- Joins the two cranks that move a walking toy's legs. They must stand half a turn apart, and assemblers have no timing jig.
- Datum: the shaft's middle; mm along its axis.
- Cranks: two identical pieces, pressed on from either end. Each has a 2.36 bore from 5.4 out to a closed end at 9.6, with a flat 0.8 from the axis that faces square to the crank's throw. They run in the case and carry the shaft.
- The drive wheel, bore 2.47, reaches from -5.3 to 3.0. It must turn freely on the shaft when its clutch slips, and must not wander toward the positive end.
- Another gear turns past between 3.4 and 4.6, with its tips 1.78 from this axis.
- Torque: 4 mN m running, 25 if a leg is pushed by hand. Speed 140 rpm, both ways.
- Yearly need: 200,000.

Two identical cranks turned end for end stand opposite each other if both flats of the shaft face the same way. So the timing is moulded in: each end has a flat 0.8 mm from the axis, 4.3 long, and the shaft bottoms in both bores at 19.2 mm overall.

The shaft is 2.4 mm thick, a press fit of 0.04 in the cranks and free in the wheel. At the flats a 2.0 mm circle still fits inside the section; 25 mN m on that circle alone makes 16 MPa in shear, which acetal bears. Acetal also lets the wheel slip on it without seizing.

A collar from 3.0 to 5.3 mm stops the wheel. It is 3.1 across, so the passing gear clears it by 0.2. One side of the collar is cut flat at 1.0 mm from the axis and takes the gate, whose stub then stays out of that gear's way. The mould parts along the axis and opens square to the end flats.

The model, in CadQuery:

```python
"""Crankshaft. The flats at both ends face -X, so that the two eccentrics go on half a turn apart. Its ends bottom in them."""

import cadquery as cq

THIN = 1.0  # inner walls and small pieces
LEAD_IN = 0.2
WHEEL_W, WHEEL_Z = (1.2, 1.2, 1.2, 2.2), (6.6, 5, 3.4, 0.8)
END_PLAY = 0.1
CRANK_D = 2.4
CRANK_L = 19.2
CRANK_FLAT = 0.8
CRANK_COLLAR_D = 3.1
ECCENTRIC_START = 5.4
CRANK_GATE_FLAT = 1

gear_face = WHEEL_Z[3] + WHEEL_W[3]
collar_l = ECCENTRIC_START - END_PLAY - gear_face

shaft = cq.Workplane("XY").cylinder(CRANK_L, CRANK_D / 2).edges("%CIRCLE").chamfer(LEAD_IN)
collar = cq.Workplane("XY", origin=(0, 0, gear_face)).circle(CRANK_COLLAR_D / 2).extrude(collar_l)
gate_flat = cq.Workplane("XY", origin=(0, CRANK_GATE_FLAT, gear_face)).box(
    CRANK_COLLAR_D, THIN, collar_l, centered=(True, False, False)
)
end_flats = (
    cq.Workplane("XY")
    .pushPoints(
        [(-CRANK_FLAT - CRANK_D / 2, 0, side * (CRANK_L / 2 + ECCENTRIC_START - END_PLAY)) for side in (-1, 1)]
    )
    .box(CRANK_D, CRANK_D, CRANK_L)
)

result = shaft.union(collar).cut(gate_flat).cut(end_flats)
```
